Along each side of a crop carrier's deck, a panel covers the frame's tube ends and holds three obstacle sensors. Pickers brush past it all day. Datum: the deck's centre in plan, heights measured down from the board's underside.

- Deck board: edge at x = 355, ends at y = ±610. Each corner is cut off, 57 along the side and 33 across.
- Frame plates with M4 threads, reaching 46 down, outer faces at x = 353: at y = ±518, 19 and 39 down; at y = ±262, 19 down.
- The frame's end plates, between the wings' ends: 6 thick, 54 high, outer faces at y = ±610, reaching out to x = 320.6.
- Sensors with M20 barrels, 28 down: one at y = 0, and one in the middle of each cut corner, facing square to the cut.
- The panel must follow the board's edge, and must not flap between its fixings, up to 524 apart.
- The same panel fits left and right. 120 a year.

One folded sheet can follow the side and both cut corners, so the corner sensors get their angle from the fold and need no brackets. I use 2 mm S235, laser-cut, folded and powder coated.

- Wings at both ends turn in by 30°, along the board's cut corners.
- The panel is 54 high, which hides tubes and plates.
- A flat strip this size would flap: its stiffness sideways is only 54 x 2³ / 12 = 36 mm⁴. A 20 mm flange folded inward along the lower edge makes it an angle, with its neutral axis 3.5 from the outer face: 36 + 108 x 2.5² + 2 x 18³ / 12 + 36 x 7.5² = 3,708 mm⁴, a hundred times as much. The flange ends short of the wings, so the folds don't meet.
- Six 4.5 holes meet the frame's threads, and three of 20.3 take the sensors.
- The pattern is symmetrical about the middle, so the panel turned round fits the other side.
- The long cut edges are broken by 0.3, by hand, because people touch them. The six free corners, four on the wings and two on the flange, have a radius of 3 in the laser's outline: only edges over 15 long are picked for the brush, so square corners would stay sharp and could scratch. Round them, the break runs on.

The model, in build123d:

```python
"""Deck side. x and y start at the deck's centre; z = 0 is the panel's lower edge, 54 below the board's underside, and z points up.
The heights among the constants are above the ground; EDGE_Z is that of the lower edge."""

import math
from build123d import *

SHEET = 2
ROOF_T = 5
BODY_Z = (180, 447)
EDGE_BREAK, RELIEF_L = 0.3, 15  # what the brush takes off; shorter edges than this are broken only where a longer one runs on into them
CORNER_R = 3  # free corners of wings and flange
ROOF_TOP = BODY_Z[1] + ROOF_T
DECK_X = 355
DECK_HALF = 610
DECK_WING = 57
DECK_WING_ANGLE = 30
DECK_END_X = DECK_X - DECK_WING * math.tan(math.radians(DECK_WING_ANGLE))
BEARER = (40, 20)
CROSS = 30
CROSS_Y = (-518, -262, 262, 518)
FRAME_TOP = ROOF_TOP + BEARER[1] + CROSS
EDGE_H, EDGE_FLANGE, EDGE_SCREWS_Z = 54, 20, (483, 463)
EDGE_Z = FRAME_TOP - EDGE_H
SONAR_HOLE = 20.3
DECK_SONAR_Z = 474
CLEAR = {2: 2.4, 3: 3.4, 4: 4.5, 5: 5.5, 6: 6.6, 8: 9}


def polar(r, angle):
    return r * math.cos(math.radians(angle)), r * math.sin(math.radians(angle))


def discs(places, d, plane=Plane.XY):
    with BuildSketch(plane) as pattern:
        with Locations(*places):
            Circle(d / 2)
    return pattern.sketch


def folded(middle, t, plane=Plane.XY):
    """Section of a sheet folded along a middle line, with an inside radius of one thickness."""
    with BuildLine() as line:
        FilletPolyline(*middle, radius=1.5 * t)
    with BuildSketch(plane) as strip:
        add([Face(line.wire().offset_2d(t / 2, side=side)) for side in (Side.LEFT, Side.RIGHT)])
    return strip.sketch


def open_edges(piece):
    """The long, square cut edges of a sheet or tube; a chamfer runs on from them round corners and bends. Round holes stay square, for their nuts and seals."""
    beside = {}
    for face in piece.faces():
        for edge in face.edges().filter_by(GeomType.LINE):
            beside.setdefault(edge, []).append(face.normal_at(edge.center()))
    return ShapeList(edge for edge, normals in beside.items() if edge.length > RELIEF_L and abs(normals[0].dot(normals[-1])) < 0.5)


def at(point, z=(0, 0, 1), x=None):
    return Plane(point, x_dir=x, z_dir=z).location


EDGE_SCREWS = [(y, z) for y in CROSS_Y for z in (EDGE_SCREWS_Z if abs(y) == max(CROSS_Y) else EDGE_SCREWS_Z[:1])]
WING_NORMAL = polar(1, DECK_WING_ANGLE)
DECK_SONARS = [((DECK_X + DECK_END_X) / 2, way * (DECK_HALF - DECK_WING / 2), (WING_NORMAL[0], way * WING_NORMAL[1], 0)) for way in (-1, 1)]
DECK_SONARS += [(DECK_X, 0, (1, 0, 0))]
brushed = True

x, flat = DECK_X - SHEET / 2, DECK_HALF - DECK_WING - 0.3
wing = polar(DECK_WING / WING_NORMAL[0] - 1.5, 90 + DECK_WING_ANGLE)
half = [(x + wing[0], flat + wing[1]), (x, flat)]
with BuildPart() as side:
    extrude(folded([*half, *[(a, -b) for a, b in half[::-1]]], SHEET, Plane.XY.offset(2 * SHEET)), EDGE_H - 2 * SHEET, dir=(0, 0, 1))
    extrude(folded([(DECK_X - EDGE_FLANGE, SHEET / 2), (x, SHEET / 2), (x, 3 * SHEET)], SHEET, Plane.XZ), flat - 4, both=True)
    free_corners = side.edges().filter_by(lambda e: e.length < SHEET + 0.01 and e.center().X < DECK_X - EDGE_FLANGE + 0.01)  # through the sheet; not those in the reliefs
    fillet(free_corners, CORNER_R)
    extrude(discs([(y, z - EDGE_Z) for y, z in EDGE_SCREWS], CLEAR[4], Plane.YZ.offset(DECK_X)), -SHEET, mode=Mode.SUBTRACT)
    with Locations(*[at((a, b, DECK_SONAR_Z - EDGE_Z), normal) for a, b, normal in DECK_SONARS]):
        Cylinder(SONAR_HOLE / 2, 4 * SHEET, mode=Mode.SUBTRACT)
    if brushed:
        chamfer(open_edges(side.part), EDGE_BREAK)

result = side.part
```
